Turning a lock's inside button or its key rotates this part a quarter turn, which moves a locking slide. Distances are from the door's outer face, positive outward. The key plug ends at 27.4 mm, with two lugs back to 23.4 mm in opposite quadrants, 1.1 mm off the centre lines. The slide lies at 5.1 to 8.6 mm. Its cross bar rests 1 mm from the axis and must be pushed out 3 mm, where a detent 0.5 mm deep holds it. A washer with its face at 5 mm has a hole of 2.8 mm radius with quarter-turn stops; beyond runs a square tube, 6.6 mm inside. The button's socket, 5.1 x 2.1 mm, spans -75 to -90 mm on a 35 mm door and -85 to -100 mm on a 45 mm door. The part must stay captive. Hands apply up to 1 N m. 300,000 a year are needed.

A flat bar can be cam, shaft and key in one, so I stamp it from 2 mm C45, harden it and zinc plate it.

The outer end is the cam. On edge it must reach 1 + 3 + 0.5 = 4.5 mm from the axis, which makes it 9 mm wide. This wide part runs from 5.3 to 27.1 mm. It sits between the plug's lugs and can't pass the washer, so the bar is captive, with 0.3 mm free at the plug and about 0.17 mm at the washer, where the 0.4 mm radius of its inner corners meets the edge of the hole.

The rest is 5 mm wide. Its diagonal of 5.4 mm turns freely in the 6.6 mm tube. At 1 N m the stress is 1,000/(0.258 x 5 x 2²) = 194 MPa, well within hardened C45.

The bar ends at -89 mm. That is 14 mm into the socket on a 35 mm door and 4 mm on a 45 mm door. Rounded corners help it find the socket when the halves are joined blind.

The part in CadQuery (millimetres):

```python
"""Locking spindle. Its wide end is the slide's cam and lies between the plug's lugs"""

import cadquery as cq

DOOR = 35
BOSS_Z = 5
BAR_T, BAR_W, CAM_W, BAR_END = 2, 5, 9, 54  # flat locking spindle
DRIVE_Z = 27.4

top, shoulder, end = DRIVE_Z - 0.3, BOSS_Z + 0.3, -DOOR - BAR_END

cam = (
    cq.Workplane("XY", origin=(0, 0, shoulder))
    .box(CAM_W, BAR_T, top - shoulder, centered=(True, True, False))
    .edges("|Y and >Z").fillet(1)
    .edges("|Y and <Z").fillet(0.6)
)
bar = (
    cq.Workplane("XY", origin=(0, 0, end))
    .box(BAR_W, BAR_T, shoulder - end, centered=(True, True, False))
    .edges("|Y and <Z").fillet(1.5)
    .union(cam)
)

# inner corners where the bar meets the cam
inner_corners = cq.selectors.BoxSelector(
    (-BAR_W / 2 - 0.1, -BAR_T, shoulder - 0.1),
    (BAR_W / 2 + 0.1, BAR_T, shoulder + 0.1),
)
result = bar.edges("|Y").edges(inner_corners).fillet(0.4)
```
